Needed: 120,000 gears a year that carry torque through the side wall of a pool robot, in water with sand. Measured outward from the inner end of the wall's plastic bush, the bush runs from 0 to 31.5 mm; its bore is 18.3 mm there and widens by 0.6 degrees a side. Inside the hull is the mating hub. Its hexagon socket is 15.1 mm across flats at its floor, at −8.5, and widens outward at the same angle; behind it is a 3.3 mm pilot hole on the axis. Outside, the gear meshes with 88 internal teeth of module 2, 20 degrees, on a wheel whose axis is 70 mm away. The wheel's inner face passes at 42.9 mm. The worst torque is 2.2 N m, at about 122 rpm.

The centre distance fixes the tooth count: 88 − 2 × 70/2 = 18. At 2.22 N m the teeth carry 2.22/0.018 = 123 N. With a face of 8 mm that is about 25 N/mm² at the root, which moulded acetal stands, and acetal runs wet without grease. Each tooth is thinned by 0.175 mm so that sand can pass.

Teeth, shank and hexagon are one piece. The shank tapers with the bush, with 0.15 mm of play a side, and the taper doubles as mould draft. The teeth begin 0.5 mm outside the bush and end 2.9 mm short of the wheel.

A thick solid shank would sink and shrink unevenly, so it is cored from outside, and the toothed rim is left 2.5 mm thick under its roots. The core ends on a 2.5 mm floor inside the hexagon. There a 4.2 mm screw's head is sunk out of the wheel's way and draws the gear into its hub.

The model, in FreeCAD:

```python
"""Small gear. Z points outward along its axis; the bush's inner end, from which the brief measures, is at Z = 150."""

import math
import FreeCAD as App
import Part
from FreeCAD import Vector

FINE_DRAFT = 0.6
CLEAR = 4.6
MODULE, BACKLASH, FACE = 2, 0.35, 8
SMALL_TEETH = 18
SMALL_Y, LARGE_Y = 182, 140  # inner faces of this gear's teeth and of the large gear inside the hull
JOURNAL_D, HEX_AF, PLAY = 18, 15, 0.3
BUSH_Y = 150
HUB_Y = LARGE_Y + 1.5  # floor of the hexagon sockets


def slope(degrees):
    return math.tan(math.radians(degrees))


def polar(r, degrees):
    return r * math.cos(math.radians(degrees)), r * math.sin(math.radians(degrees))


def turned(profile):
    """A profile (radius, height) turned about the Z axis."""
    points = [Vector(r, 0, z) for r, z in profile]
    face = Part.Face(Part.makePolygon(points + points[:1]))
    return face.revolve(Vector(0, 0, 0), Vector(0, 0, 1), 360)


def gear_outline(teeth, tip=1, root=1.25, thin=BACKLASH / 2, z=0):
    """Involute teeth, the first on +X. Tip and root in modules; each tooth is thinned by `thin`."""
    pitch, pressure = MODULE * teeth / 2, math.radians(20)
    base = pitch * math.cos(pressure)
    low, high = pitch - root * MODULE, pitch + tip * MODULE
    start = max(low, base)

    def involute(a):
        return math.tan(a) - a

    def half(r):
        return math.degrees((math.pi * MODULE / 2 - thin) / (2 * pitch) + involute(pressure) - involute(math.acos(min(base / r, 1))))

    def spot(k, r, way):
        return Vector(*polar(r, k * 360 / teeth + way * half(r)), z)

    edges = []
    for k in range(teeth):
        rising = [spot(k, r, -1) for r in (start, (start + high) / 2, high)]
        falling = [spot(k, r, 1) for r in (high, (start + high) / 2, start)]
        if start > low:
            edges.append(Part.LineSegment(spot(k, low, -1), rising[0]).toShape())
        edges.append(Part.Arc(*rising).toShape())
        edges.append(Part.LineSegment(rising[-1], falling[0]).toShape())
        edges.append(Part.Arc(*falling).toShape())
        if start > low:
            edges.append(Part.LineSegment(falling[-1], spot(k, low, 1)).toShape())
        edges.append(Part.LineSegment(spot(k, low, 1), spot(k + 1, low, -1)).toShape())
    return Part.Wire(edges)


def journal_r(y):
    return JOURNAL_D / 2 + slope(FINE_DRAFT) * (y - BUSH_Y)


def hexagon(z0, z1, draft):
    """A hexagonal post, HEX_AF across flats at z0, widening by the draft toward z1."""
    wires = []
    for z in (z0, z1):
        corner_r = (HEX_AF + 2 * slope(draft) * (z - z0)) / math.sqrt(3)
        wires.append(Part.makePolygon([Vector(*polar(corner_r, 60 * (k % 6)), z) for k in range(7)]))
    return Part.makeLoft(wires, True, True)


def toothed(teeth, z):
    return Part.Face(gear_outline(teeth, z=z)).extrude(Vector(0, 0, FACE))


def make_small_gear():
    """Its shank runs in a bush, and its hexagon is driven by a large gear or drives a brush roller."""
    shoulder, top = BUSH_Y - PLAY, SMALL_Y + FACE
    gear = toothed(SMALL_TEETH, SMALL_Y)
    shank = Part.makeCone(journal_r(shoulder), journal_r(SMALL_Y), SMALL_Y - shoulder, Vector(0, 0, shoulder))
    gear = gear.fuse(shank).fuse(hexagon(HUB_Y, shoulder, FINE_DRAFT)).removeSplitter()
    bore = turned([
        (0, HUB_Y - 1),
        (CLEAR / 2, HUB_Y - 1),
        (CLEAR / 2, HUB_Y + 2.5),
        (5, HUB_Y + 2.5),
        (5.2, shoulder + 2),
        (6, shoulder + 3),
        (6.4, SMALL_Y + 2.6),
        (13, SMALL_Y + 2.6),
        (13.2, top),
        (0, top),
    ])
    return gear.cut(bore).removeSplitter()


result = make_small_gear()
Part.show(result)
```
